This part carries the motor in a robot arm's shoulder drive. We need 1,200 a year. Depths run rearward from its front face, in mm; angles run anticlockwise, seen from the front.

- In front: a plate with a spigot 129.96 across, 2.5 long.
- Housing: bore 160, seat at 12.5, then bore 125.
- Sixteen M6 screws, class 12.9, on a 146 circle, from 11.25°. Every fourth, from the first, ends at 12 and ties the drive together; the others enter the housing.
- A 6 mm dowel passes at 0° on that circle. It may fix the angle only.
- Stator: 115 across, from 10 to 35. Windings: 111 across, from 3.5 to 41.5. Three 3.5 mm leads leave rearward at radius 52, near 30°.
- Rotor bearing: 58 across, from 43.5 to 50.5; it must not move forward.
- Brake: pilot 95.96 across, seated at 50.5 and centred, three M4 screws on an 87 circle from 30°, reaching 7 forward.

Peak motor torque is 8.5 N m. The gear's peak, 882 N m, passes from the plate through the flange into the housing. Motor heat must reach the housing.

The part has to centre stator, bearing and brake, and lead heat outward. I turn it from 6061-T6 bar in two set-ups, then drill and tap it on the mill. Aluminium conducts well and is quick to cut.

The stator is bonded in a 115.05 bore against a shoulder at 35. The glue sees 8.5 N m ÷ 57.5 mm ÷ 9,030 mm² = 0.02 MPa. Outside, 124 leaves a 4.5 wall and 0.5 of air to the housing; the 12.5 flange passes the heat on.

Four of the flange's holes are tapped M6, with 12 mm of thread engaged; the other twelve are clear. Their screws hold the gear's torque by friction: it pulls with 882 N m ÷ 73 mm = 12.1 kN, and at 12 kN a screw and a friction of only 0.1 they hold 12 × 12 kN × 0.1 = 14.4 kN.

The housing's seat is plain as yet, and the four tie screws can keep the flange off it. A 90 mm screw may be 0.7 over length; it then ends at 12.7 and stands 0.2 out of the 12.5 flange. So I ask the housing's designer for a relief in the seat behind each of the four, 7 across and 1 deep; it leaves 0.8 of air behind the longest screw. The housing needs it before this part is made.
 The dowel's slot is 6.04 wide but 0.6 longer along the radius, so the front pilot alone does the centring.

At the rear, a 1 mm lip with a 53 bore stops the bearing's outer ring. A recess 96 across and 1.2 deep centres the brake. The floor is 8 thick, enough for its M4 screws. Three 4 mm holes let the leads out.

The part in build123d (millimetres):

```python
"""Shoulder motor casing. z = 0 is the drive's output face; the casing's front face lies at z = -85, and its rear points toward -z."""

import math
from build123d import *

EDGE = 0.3  # broken edges of turned pieces
CAST_FILLET = 2.5
PIN_FIT = 0.02  # the dowel's slot is twice this wider than the dowel
SEAT_PLAY = 0.15  # of a drive in its housing
BOND = 0.05  # glue gap on a diameter
DOWEL_RELIEF = 0.6  # where a dowel must not locate, its hole is so much wider or longer
SPIGOT, PILOT_DEPTH = 2.5, 2.8  # between the rings of a drive
LIP = 1  # shoulders beside the rotor's bearings
NOSE_WEB = 3  # of a rotor shaft, between its seal's bore and its circlip's groove
BRAKE_PILOT = 1.2  # depth of the recess that centres brake and encoder board on the casing
SPRING_HEIGHT = 1.5  # wave spring as fitted
SHIM = 0.8  # under each encoder ring; picked from 0.3 to 1.3 in steps of 0.1, one sheet or two, to set the air between ring and encoder chip
BOARD = 1.6
STANDOFF = 10
CLAMP = 1.5
WASHER = 0.5
CLEAR = {2.5: 2.9, 3: 3.4, 4: 4.5, 5: 5.5, 6: 6.6, 8: 9, 10: 11}


class Module:
    """The sizes of one two-axis module. Its two drives are alike.

    In a module, barrel A carries the cap and opens toward +y, barrel B opens toward -z.
    In a drive, z = 0 is the output face, and depths run from there into the housing.
    clock: length of the dowel that clocks a drive, and its reach into the housing. Seals: bore, outside, width.
    x_ring: the joint seal's AS568 number, bore and section. x_groove: diameter and width of its groove. recess_blends: at the rim and the floor of the cap's recess.
    spring: waves, free height, newtons. reader: the output's encoder chip, its pole width and the step between its two tracks. output_pairs: the pole pairs of its master track.
    laminate: the drive board's thickness. deck: its back, along the cap's axis. ear: from and to which radius, and how wide, the heat plate lies on the housing.
    bridge: x and y of a motor socket, and the pitch of its three rows of transistors. way_round: where the leads pass the board's edge.
    """

    def __init__(self, **sizes):
        vars(self).update(sizes)
        self.mouth_a, self.mouth_b = self.seam_a - self.band, self.seam_b - self.band
        self.output_a, self.output_b = self.seam_a + self.nose, self.seam_b + self.nose
        self.rim_d = self.body - SEAT_PLAY
        self.spline_rear = self.output_width + self.cup
        self.spline_front = self.spline_rear - self.spline_width
        self.casing_front = self.spline_rear + self.plate
        self.seat = self.casing_front + self.flange
        self.plate_front, self.plate_floor = self.spline_rear - SPIGOT, self.spline_rear + 0.5
        self.front_bearing = self.plate_floor + self.cam_seal[2] + LIP + SPRING_HEIGHT
        self.stack_front = self.casing_front + SPIGOT + 1 + self.winding
        self.stack_rear = self.stack_front + self.stack
        self.floor = self.stack_rear + self.winding + 1
        self.rear_bearing = self.floor + LIP
        self.casing_rear = self.rear_bearing + self.bearing[2]
        self.brake_rear = self.casing_rear + self.brake_width
        self.shaft_front, self.shaft_rear = self.spline_front - math.ceil(self.clip[2]) - NOSE_WEB - self.tube_seal[2], self.brake_rear + 4.5
        self.cam_rear = self.spline_rear - 0.3
        self.support_rear = self.shaft_rear - 0.5 - SHIM
        self.support_front = self.support_rear - self.tube_bearing[2]
        self.tube_rear = self.shaft_rear + 3.7
        self.board_front = self.brake_rear + STANDOFF
        self.board_rear = self.board_front + BOARD
        self.clamp_rear = self.board_rear + WASHER + CLAMP
        self.key_depths = (self.spline_front + 1 + self.key[1] / 2, self.casing_rear + 1 + self.key[1] / 2)


SHOULDER = Module(
    name="Shoulder", barrel=184, belly=208, band=14, seam_a=118, seam_b=180, wall=9, blend=11,
    rim_y=-52, rim_slant=30, cap_tilt=4, cap_face=107, cap_top=194, cap_round=3, cap_wall=3, recess=(128, 76, 7), recess_blends=(15, 15),
    cap_screw=4, cap_circle=182, notches=(56, 75, 101),  # height of the screw seats along the cap's axis: away from barrel B, at the sides, toward it
    short_inset=2,  # the short screw, toward barrel B, stands so far inside the circle that the gasket runs on outside it
    cover=(164, 17), cover_y=205, opening=124, cover_circle=146,
    nose=45, body=160, circle=146, screws=16, screw=6, mount_length=110, tie_length=90, boss=16, pilot=130, clock=(40, 10),  # drive
    output=114, output_width=28, outer_front=7, link_circle=92, link_screws=12, link_screw=8, link_length=25, web=10, dowel=6, dowel_length=16,
    gear=45, ratio=160, pitch_d=114.3, cup=52, spline_width=19, hub=(72, 8), hub_circle=54, hub_screws=8, hub_screw=10, hub_length=20,
    plate=5, flange=12.5, casing=124, stator=115, stack=25, winding=6.5, air=87, rotor=72, slots=24, lead_r=52, lead=3.5,
    bearing=(45, 58, 7), tube_bearing=(30, 37, 4), shaft_bore=33, abutment=(50, 53), key=(4, 10), clip=(1.75, 42.5, 1.85), tube_bore=25, tube_flange=(56, 9), tube_circle=44, tube_length=16,
    cam_seal=(50, 58, 4), tube_seal=(32, 42, 4), spring=(6, 2.3, 150), x_ring=("165", 164.77, 2.62), x_groove=(164.5, 3.2), reader=("iC-MU", 1.28, 3.6), output_pairs=64, output_ring=56, pole_pairs=80,
    brake=96, brake_width=15, brake_circle=87, small=4, brake_length=20, post_circle=72, encoder_board=82,
    drive_board=136, laminate=2, deck=58, heat_plate=6, ear=(84, 94, 30), ear_angle=-35, ear_screw=12, bridge=(52, 16, 12), board_holes=[(19, 22), (-19, 22), (46, -28), (-46, -28)], way_round=76,
    rated=447, peak=882, speed=80, motor_torque=4.3, motor_rpm=2150, motor_amps=25, brake_torque=5, brake_watts=14, plug=50)
BRAKE_ANGLE = 30
LEAD_ANGLE = 30


def polar(r, angle):
    return r * math.cos(math.radians(angle)), r * math.sin(math.radians(angle))


def ring_of(circle, count, start=0):
    return [polar(circle / 2, start + 360 * k / count) for k in range(count)]


def broken(corners, edge=EDGE):
    """A lathe profile (diameter, z) as (radius, z), with every square outside corner chamfered."""
    points = [Vector(d / 2, z) for d, z in corners]
    sense = sum(a.cross(b).Z for a, b in zip(points, points[1:] + points[:1]))
    out = []
    for before, here, after in zip(points[-1:] + points, points, points[1:] + points[:1]):
        a, b = here - before, after - here
        if a.normalized().cross(b.normalized()).Z * math.copysign(1, sense) > 0.99 and min(a.length, b.length) > 2.2 * edge and here.X > 0:
            out += [here - a.normalized() * edge, here + b.normalized() * edge]
        else:
            out.append(here)
    return [(p.X, p.Y) for p in out]


def turned(corners, edge=EDGE, rounds=()):
    """The solid that a lathe profile sweeps about z; rounds: the corners that take a casting's fillet."""
    with BuildPart() as piece:
        with BuildSketch(Plane.XZ) as profile:
            with BuildLine():
                Polyline(broken(corners, edge) if edge else [(d / 2, z) for d, z in corners], close=True)
            make_face()
            if rounds:
                fillet([profile.vertices().sort_by_distance((corners[k][0] / 2, corners[k][1]))[0] for k in rounds], CAST_FILLET)
        revolve(profile.sketch, axis=Axis.Z)
    return piece.part


def pins(spots, d, z0, z1):
    """Upright rounds from z0 to z1: bosses, or the room of holes."""
    return [Solid.make_cylinder(d / 2, abs(z1 - z0), Plane((x, y, min(z0, z1)))) for x, y in spots]


def body_holes(m):
    return ring_of(m.circle, m.screws, 180 / m.screws)


def tie_holes(m):
    """Every fourth screw holds the drive together; the others hold it in the housing."""
    return body_holes(m)[::4]


def mount_holes(m):
    return [p for k, p in enumerate(body_holes(m)) if k % 4]


def clock_hole(m):
    """The pilots centre a drive's rings, and this one dowel clocks them and the housing. It backs up the screws, whose friction carries the circular spline's torque."""
    return [(m.circle / 2, 0)]


def brake_holes(m):
    return ring_of(m.brake_circle, 3, BRAKE_ANGLE)


def lead_holes(m):
    return [polar(m.lead_r, LEAD_ANGLE + k * math.degrees((m.lead + 2) / m.lead_r)) for k in (-1, 0, 1)]


def motor_casing_profile(m):
    """The rear bearing locates the rotor both ways: its outer ring lies between this lip and the brake's plate. The recess round that bearing centres the brake, and with it the encoder board."""
    d, front, bore = m.rim_d, -m.casing_front, m.stator + BOND
    return [(m.abutment[1], -m.rear_bearing), (m.abutment[1], -m.floor), (m.stator - 1.6, -m.floor), (m.stator - 1.6, -m.stack_rear), (bore, -m.stack_rear), (bore, front - PILOT_DEPTH),
            (m.pilot, front - PILOT_DEPTH), (m.pilot, front), (d, front), (d, -m.seat), (m.casing, -m.seat), (m.casing, -m.casing_rear - BRAKE_PILOT),
            (m.brake, -m.casing_rear - BRAKE_PILOT), (m.brake, -m.casing_rear), (m.bearing[1], -m.casing_rear), (m.bearing[1], -m.rear_bearing)]


def lead_bore(m):
    return m.lead + 0.5


def dowel_slot(m, shrink=0):
    """It fits the dowel round the circle only, and leaves the centring to the pilot."""
    with BuildSketch() as slot:
        with Locations(clock_hole(m)):
            SlotCenterToCenter(DOWEL_RELIEF, m.dowel + 2 * PIN_FIT - 2 * shrink)
    return slot.sketch


m = SHOULDER

with BuildPart() as casing:
    add(turned(motor_casing_profile(m)))
    add(pins(mount_holes(m), CLEAR[m.screw], -m.casing_front, -m.seat) + pins(tie_holes(m), m.screw, -m.casing_front, -m.seat), mode=Mode.SUBTRACT)
    with BuildSketch(Plane.XY.offset(-m.casing_front)):
        add(dowel_slot(m))
    extrude(amount=-m.flange, mode=Mode.SUBTRACT)
    add(pins(brake_holes(m), m.small, -m.floor, -m.casing_rear) + pins(lead_holes(m), lead_bore(m), -m.floor, -m.casing_rear - BRAKE_PILOT), mode=Mode.SUBTRACT)

result = casing.part
```
